In a tool fork, a sprung pin in each of two barrels snaps behind the tool holder, and this part closes the barrel, backs the spring and ends the pin's travel. From the barrel's end face, about 24 mm across with an M16 x 1.5 thread 10.5 mm deep, the pin's 12 mm collar rests with its back 12 mm inside and may move 4 mm outward. The spring is 9 mm across, stands on the collar, must be held at 20 mm length and pushes with 51 to 102 N. Coolant and chips surround it, the next fork leaves 25 mm of room beyond the end face, and a worn spring must be replaceable; the yearly need is 6,000.

All three jobs lie on one axis, so one turned piece does them. Free-cutting steel suits 6,000 small threaded parts a year, and zinc plating protects it from coolant.

- **Travel:** the thread reaches 8 mm into the barrel. The pin's collar meets its end after 4 mm.
- **Spring:** 12 mm inside the barrel is too short for a 20 mm spring, so the cap is hollow. Its 9.5 mm bore guides the spring and ends 8 mm outside the barrel's face: 12 + 8 = 20 mm.
- **Closing:** a 26 mm flange covers the whole end face and seats on it. A 2 mm undercut behind the thread lets it screw right down.

The outside ends in a milled hexagon, 13 mm across flats and 5 mm high, for an ordinary spanner. The cap stands out 15 mm in all, well within the 25 mm.

The part in FreeCAD (millimetres):

```python
"""Pin cap."""

import math

import FreeCAD as App
import Part
from FreeCAD import Vector

CAP_THREAD = 16
CAP_IN = 8
CAP_HEAD, CAP_HEX, CAP_AF, CAP_BORE, CAP_FLOOR = 10, 5, 13, 9.5, 8
PIN_CAP = [(CAP_BORE / 2, -CAP_IN), (CAP_THREAD / 2, -CAP_IN, 0.8), (CAP_THREAD / 2, -2), (6.9, -2), (6.9, 0), (13, 0, 0.5), (13, CAP_HEAD, 1),
           (7.6, CAP_HEAD), (7.6, CAP_HEAD + CAP_HEX, 1), (0, CAP_HEAD + CAP_HEX), (0, CAP_FLOOR), (CAP_BORE / 2, CAP_FLOOR)]


def chamfered(outline):
    """The corners of a turned outline, with its chamfers cut."""
    corners = []
    for before, (r, z, *size), after in zip([outline[-1], *outline], outline, [*outline[1:], outline[0]]):
        corner = Vector(r, 0, z)
        if size:
            for n in (before, after):
                corners.append(corner + (Vector(n[0], 0, n[1]) - corner).normalize() * size[0])
        else:
            corners.append(corner)
    return corners


def turned(outline):
    corners = chamfered(outline)
    profile = Part.Face(Part.makePolygon(corners + corners[:1]))
    return profile.revolve(Vector(0, 0, 0), Vector(0, 0, 1), 360)


cap = turned(PIN_CAP)

hex_radius = CAP_AF / 2 / math.cos(math.radians(30))
hex_corners = [Vector(hex_radius * math.cos(math.radians(60 * i)), hex_radius * math.sin(math.radians(60 * i)), CAP_HEAD) for i in range(6)]
hexagon = Part.Face(Part.makePolygon(hex_corners + hex_corners[:1])).extrude(Vector(0, 0, CAP_HEX))
around = Part.makeCylinder(CAP_AF, CAP_HEX, Vector(0, 0, CAP_HEAD)).cut(hexagon)
cap = cap.cut(around).removeSplitter()

result = cap
Part.show(result)
```
